In a rover's wheel drive, torque passes from a gearhead through a sliding block to a hollow wheel axle. The part wanted here sits on the gearhead's shaft and drives the block. Distances are from the gearhead's mounting face.

- Shaft: 8 mm, ending at 20 mm. Its key is 3 mm wide, lies from 3 to 19 mm, and its top is 5.2 mm from the axis.
- The gearhead's pilot ends at 2 mm. Its mounting plate reaches to 10 mm, with an opening around the shaft, 25 mm wide at its narrowest.
- Block: bronze, 10 x 10 mm, 22 long. It must be able to slide across the axis in one direction.
- The hollow axle surrounds the part with a 21 mm bore. This ends at 28 mm, where the block enters the axle's floor. The two axes may lie 0.3 mm apart.
- 5 N m steady, 8 N m peak, at 15 rpm, both ways.
- It must not wander along the shaft.
- Sealed from dust; never greased again. Twenty a year.

The axle's bore leaves 20.4 mm once the axes are 0.3 mm apart, so I turn the hub from 303 stainless to 20 mm. It is 24 mm long and sits from 3 to 27 mm, clear of pilot and axle. Stainless against the bronze block runs well without fresh grease.

A slot across the end, 10.05 mm wide and 6.5 mm deep, leaves two jaws between which the block slides. At 8 N m the block pushes each jaw with about 8/0.0067 = 1,200 N, which bends its root to roughly 110 MPa. The slot's floor is at 20.5 mm, just past the shaft's end.

The 8 mm bore has a broached keyway, 3 mm wide and 5.4 mm from the axis. At peak torque the key's flank sees about 110 MPa, counting the length lost to the set screw. That M4 screw presses on the key and keeps the hub in place. It sits 11 mm up the hub, 14 mm from the gearhead, where a key can reach it past the mounting plate until the axle goes on. The axle then covers it, so the screw is set with thread lock.

The part in build123d (millimetres):

```python
"""Coupling hub. z = 0 is its end toward the gearhead, 3 mm from the mounting face; z runs toward the block."""

from build123d import *

X, Y, Z = Vector(1, 0, 0), Vector(0, 1, 0), Vector(0, 0, 1)
LEAD_IN = 0.5
SHAFT_D = 8
KEY_W = 3
KEYWAY_TO = 5.4
COUPLING_D = 20
COUPLING_L = 24
JAW_L = 6.5
SLIDER_W = 10
SLIDER_PLAY = 0.05
SET_SCREW_AT = 11
LOW = (Align.CENTER, Align.CENTER, Align.MIN)
HIGH = (Align.CENTER, Align.CENTER, Align.MAX)


def at(point, up=Z, across=None):
    """A place whose own z points along up."""
    return Location(Plane(point, x_dir=across or (Y if abs(Vector(up).X) > 0.5 else X), z_dir=up))


def rim(part, axis, index):
    """The outer edges of a part's end face."""
    return part.faces().sort_by(axis)[index].outer_wire().edges()


with BuildPart() as part:
    Cylinder(COUPLING_D / 2, COUPLING_L, align=LOW)
    chamfer(rim(part, Axis.Z, -1), LEAD_IN)
    with Locations(at((0, 0, 0), -Z)):
        CounterSinkHole(SHAFT_D / 2, SHAFT_D / 2 + LEAD_IN, COUPLING_L, 90)
    Box(KEYWAY_TO, KEY_W, COUPLING_L, align=(Align.MIN, Align.CENTER, Align.MIN), mode=Mode.SUBTRACT)
    with Locations((0, 0, COUPLING_L)):
        Box(COUPLING_D + 2, SLIDER_W + SLIDER_PLAY, JAW_L, align=HIGH, mode=Mode.SUBTRACT)
    chamfer(part.edges().filter_by(Axis.X).group_by(Axis.Z)[-1], LEAD_IN)
    with Locations(at((COUPLING_D / 2, 0, SET_SCREW_AT), X)):
        Hole(4 / 2, COUPLING_D / 2)

result = part.part
```
